- The front wall of a drawer box, behind an applied drawer front.
- Datum: the middle of the box's lower edge; x across, y up.
- Side walls: 12 mm thick, 170 mm high, outer faces at x ±449. They run forward to this wall's outer face and may be slotted to half their thickness.
- Bottom: a 6 mm sheet with its underside at y 12, carrying up to 340 N. This wall supports its front edge.
- The solid drawer front, 212 mm high and 20 mm thick with its middle at y 80, lies against the outer face. It is held from inside the box, near its mid-height, because its height changes by 2 mm over the year.
- Screws for the pulls, M4, pass at x ±211.6 and ±300.5, y 84.
- A pull may take 150 N forward; the corners must not draw apart.
- Two for each armoire, 800 a year.

A forward tug tries to pull this wall out from between the sides, so the corner has to lock by its shape as well as by glue. Each end has a tongue 6 × 6 mm on the inner half of the thickness. It enters a slot in the side wall, and the wood of the side in front of the slot holds it back. With the tongues the wall is 886 mm long.

Plywood of 12 mm keeps its size and lets the tongue be half the thickness. A groove 6.2 mm wide and 6 mm deep takes the bottom, with 12 mm of wood left below it.

Four countersunk holes at x ±400, y 45 and 130, hold the drawer front near its middle. Their heads lie flush, so clothes don't catch. Four plain 4.5 mm holes pass the pulls' screws. The tongues are cut from the other face in a second setting on the router.

CAD program (FreeCAD, mm):

```python
"""Box front."""

import FreeCAD as App
import Part
from FreeCAD import Vector

WIDTH = 960
PLY = 18
THIN_PLY = 6
FIT = 0.2
INSIDE = WIDTH - 2 * PLY
MEDIUM_D, MEDIUM_CLEAR = 3.5, 4
LARGE_CLEAR = 4.5
FRONT_MID = 92
SLIDE_SPACE = 13
BOX_W = INSIDE - 2 * SLIDE_SPACE
BOX_H = 170
BOX_T = 12
BOX_LIFT = 12
BOX_JOINT, BOX_SHOULDER = 6, 12  # corners tongued into dados that lock against the pull
BOX_END_L = BOX_W - 2 * (BOX_T - BOX_JOINT)
BOX_SCREWS = [(x, y) for x in (-400, 400) for y in (45, 130)]
BOX_TO_FRONT = BOX_LIFT - FRONT_MID
PULL_X, PULL_UP, BORING = 256, 4, 88.9  # stock boring of 3 1/2 in
POST_X = [x + s * BORING / 2 for x in (PULL_X, -PULL_X) for s in (1, -1)]

end = Part.makeBox(BOX_END_L, BOX_H, BOX_T, Vector(-BOX_END_L / 2, 0, 0))
groove = Part.makeBox(
    BOX_END_L,
    THIN_PLY + FIT,
    BOX_JOINT,
    Vector(-BOX_END_L / 2, BOX_SHOULDER - FIT / 2, BOX_T - BOX_JOINT),
)
end = end.cut(groove)
for x in (-BOX_END_L / 2, BOX_END_L / 2 - BOX_JOINT):
    end = end.cut(Part.makeBox(BOX_JOINT, BOX_H, BOX_T - BOX_JOINT, Vector(x, 0, 0)))

holes = []
for x, y in BOX_SCREWS:
    holes.append(Part.makeCylinder(MEDIUM_CLEAR / 2, BOX_T, Vector(x, y, 0)))
    holes.append(Part.makeCone(0, MEDIUM_D, MEDIUM_D, Vector(x, y, BOX_T - MEDIUM_D)))
for x in POST_X:
    holes.append(Part.makeCylinder(LARGE_CLEAR / 2, BOX_T, Vector(x, PULL_UP - BOX_TO_FRONT, 0)))
for hole in holes:
    end = end.cut(hole)

result = end.removeSplitter()
Part.show(result)
```
